A robot's pedestal needs a foot that spreads its load onto a concrete floor. On top of the foot, and centred on it, stands a steel tube of 900 mm outside diameter with a 10 mm wall, joined for good. Sixteen M16 anchors hold the foot down on a circle of 1,056 mm, evenly spaced, the first at 11.25° from the robot's X axis. An emergency stop tilts the pedestal with 25 kN m, and a crash twists it with 50 kN m. The foot must stay within a circle of 1,250 mm and offer four places to hook a crane sling. Foundry floor, wet with release spray; 800 a year.

The tilt pulls the worst anchor with 4 × 25 / (16 × 1.056) = 5.9 kN. The anchor stands 78 mm outside the tube, so the plate bends there. Over its share of the tube's edge, 177 mm, a 25 mm plate sees about 25 MPa, which suits plain S235.

The ring is flame-cut from plate, and the anchor holes are drilled to 18 mm. It is 1,100 mm across, which leaves 13 mm of steel outside each hole. The 800 mm bore leaves a ledge of 40 mm inside the tube, enough to weld there as well as outside. Four 40 mm holes on a circle of 1,014 mm take the slings. They lie at 45°, midway between anchors and clear of the tube. The flange is painted together with the welded pedestal.

CAD program (FreeCAD, mm):

```python
"""Floor flange."""

import math

import FreeCAD as App
import Part
from FreeCAD import Vector

CENTRE = ((0, 0),)


def polar(r, angle, about=(0, 0)):
    return about[0] + r * math.cos(math.radians(angle)), about[1] + r * math.sin(math.radians(angle))


def ring(d, count, start=0, step=None):
    """Spots on a pitch circle."""
    return tuple(polar(d / 2, start + k * (step or 360 / count)) for k in range(count))


FLOOR_D, FLOOR_BORE, FLOOR_T = 1100, 800, 25
ANCHOR_D, ANCHORS = 18, ring(1056, 16, 11.25)
LIFTING_D, LIFTING_HOLES = 40, ring(1014, 4, 45)


def plate(flat, thickness, *holes):
    """A flat piece with round holes, each (d, spots)."""
    piece = flat.extrude(Vector(0, 0, thickness))
    cutters = [
        Part.makeCylinder(d / 2, thickness + 2, Vector(x, y, -1))
        for d, spots in holes
        for x, y in spots
    ]
    return piece.cut(cutters)


disc = Part.Face(Part.Wire(Part.makeCircle(FLOOR_D / 2)))
result = plate(disc, FLOOR_T, (FLOOR_BORE, CENTRE), (ANCHOR_D, ANCHORS), (LIFTING_D, LIFTING_HOLES))
Part.show(result)
```
